This lid closes the electronics box under a forearm support and passes up to 100 N from the support to the box. Heights are from the table; x and y from the box's centre, front at −y. The box is 90 by 62 mm with 7 mm corners and 2.5 mm walls, and ends at 16.6 mm. A pedestal stands on the lid at 36 mm, held from below by M4 screws at (±15, 14) and (−15, −2) and an M6 bolt at (0, −4). M3 screws come up through the box and its circuit board, whose top is at 12.6 mm, at (±37.5, ±23.5). A battery, 25 by 35 mm, centred at (27.3, 0), reaches 18.6 mm and may swell by 1 mm. A cable with a 10 mm wide plug passes at (0, 14.5). Front openings for USB, lamp and switch, centred at x = −25, −6 and 11.5, cross the joint by 0.6 to 1.1 mm. Twenty a year, indoors.

Load enters in the middle and leaves at the walls, so the top is the working part: 8 mm thick, with 2.5 mm walls below. Screw and bolt heads sink 3.6 mm into it from inside, which leaves 4.4 mm under each washer.

Everything else hangs from that top. Four 8 mm posts reach down to the board, clamp it, and take inserts for the M3 screws. Two ribs end 1.2 mm above the battery, so it cannot leave its bay but has room to swell. Four tongues reach 2.5 mm into the box and locate the lid from side to side; front to back the M3 screws place it. A slot of 16 by 5.4 mm passes the plug, and the front wall is notched for the openings.

At 20 a year a mould makes no sense, and PLA printing gives posts, ribs and counterbores in one piece. It is printed with its flat top on the bed, open side up.

The model, in CadQuery:

```python
"""Base lid. Heights are from the table; y = 0 lies 61 mm in front of the box's centre, which is at BOX_Y."""

import cadquery as cq

USB_SLOT = (12.8, 6.8)  # takes the 12.35 x 6.5 grip of a USB-C plug
BOX_L, BOX_W, BOX_Y, BOX_ROUND, BOX_WALL = 90, 62, 61, 7, 2.5
BOX_FLOOR = 8.6
BOX_SEAM = 16.6
BOX_TOP = 36
LID_T = 8
LID_SCREW_SEAT = 31.6
USB_X, LAMP_X, SWITCH_X = -25, -6, 11.5  # nothing is plugged in during exercise: the USB port is for charging and programming
SWITCH_SLOT, LAMP_HOLE_D = (9, 4.4), 5.5
BATTERY, BATTERY_X, BATTERY_ROOM = (25, 35, 10), 27.3, 1.2  # room over it for tape and swelling
BOX_FRONT = BOX_Y - BOX_W / 2
POSTS = [(x, BOX_Y + y) for x in (-37.5, 37.5) for y in (-23.5, 23.5)]
BOARD_Z, DRIVER_BOARD = 11, (84, 56, 1.6)
LEAD_SLOT_Y = 75.5
LEAD_SLOT = (16, 5.4)
FRONT_SCREW = (-15, 59)  # holds the front of the forearm support down when the patient pulls or lifts
PEDESTAL_SCREWS = [(-15, 75), (15, 75), FRONT_SCREW]
TIP_Y = 57
CLEAR = {2: 2.4, 3: 3.4, 4: 4.5, 5: 5.5, 6: 6.6}

BOARD_TOP = BOARD_Z + DRIVER_BOARD[2]


def level(z, x=0, y=0):
    return cq.Workplane("XY", origin=(x, y, z))


def box_block(start, end, inset=0.0):
    return (
        level(start, y=BOX_Y)
        .rect(BOX_L - 2 * inset, BOX_W - 2 * inset)
        .extrude(end - start)
        .edges("|Z")
        .fillet(BOX_ROUND - inset)
    )


ceiling = BOX_TOP - LID_T
lid = box_block(BOX_SEAM, BOX_TOP).faces(">Z").edges().chamfer(2)
lid = lid.cut(box_block(BOX_SEAM, ceiling, BOX_WALL))

# tongues that locate it in the box from side to side
inner = BOX_L / 2 - BOX_WALL
lid = lid.union(
    level(BOX_SEAM, y=BOX_Y).rarray(2 * inner - 1, 25, 2, 2).rect(3, 9).extrude(ceiling - BOX_SEAM)
)
lid = lid.union(
    level(BOX_SEAM, y=BOX_Y).rarray(2 * inner - 2.2, 25, 2, 2).rect(1.8, 9).extrude(-2.5)
)

# ribs that keep the battery in its bay
rib_z = BOX_FLOOR + BATTERY[2] + BATTERY_ROOM
lid = lid.union(
    level(rib_z, BATTERY_X, BOX_Y)
    .rarray(BATTERY[0] / 2, 1, 2, 1)
    .rect(3, BATTERY[1] - 10)
    .extrude(ceiling - rib_z)
)

lid = lid.union(level(BOARD_TOP).pushPoints(POSTS).circle(4).extrude(ceiling - BOARD_TOP))
lid = lid.cut(level(BOARD_TOP).pushPoints(POSTS).circle(2).extrude(9))

ports = (
    cq.Workplane("XZ", origin=(0, BOX_FRONT - 1, 0))
    .moveTo(SWITCH_X, BOARD_TOP + 2.4)
    .rect(*SWITCH_SLOT)
    .moveTo(USB_X, BOARD_TOP + 1.7)
    .rect(*USB_SLOT)
    .moveTo(LAMP_X, BOARD_TOP + 2)
    .circle(LAMP_HOLE_D / 2)
    .extrude(-(BOX_WALL + 1.1))
)
lid = lid.cut(ports)

for points, d in ((PEDESTAL_SCREWS, 4), ([(0, TIP_Y)], 6)):
    screws = level(ceiling).pushPoints(points)
    lid = lid.cut(screws.circle(CLEAR[d] / 2).extrude(BOX_TOP - ceiling))
    screws = level(ceiling).pushPoints(points)
    lid = lid.cut(screws.circle(d + 1).extrude(LID_SCREW_SEAT - ceiling))

lid = lid.cut(level(ceiling, y=LEAD_SLOT_Y).slot2D(*LEAD_SLOT).extrude(BOX_TOP - ceiling))

result = lid
```
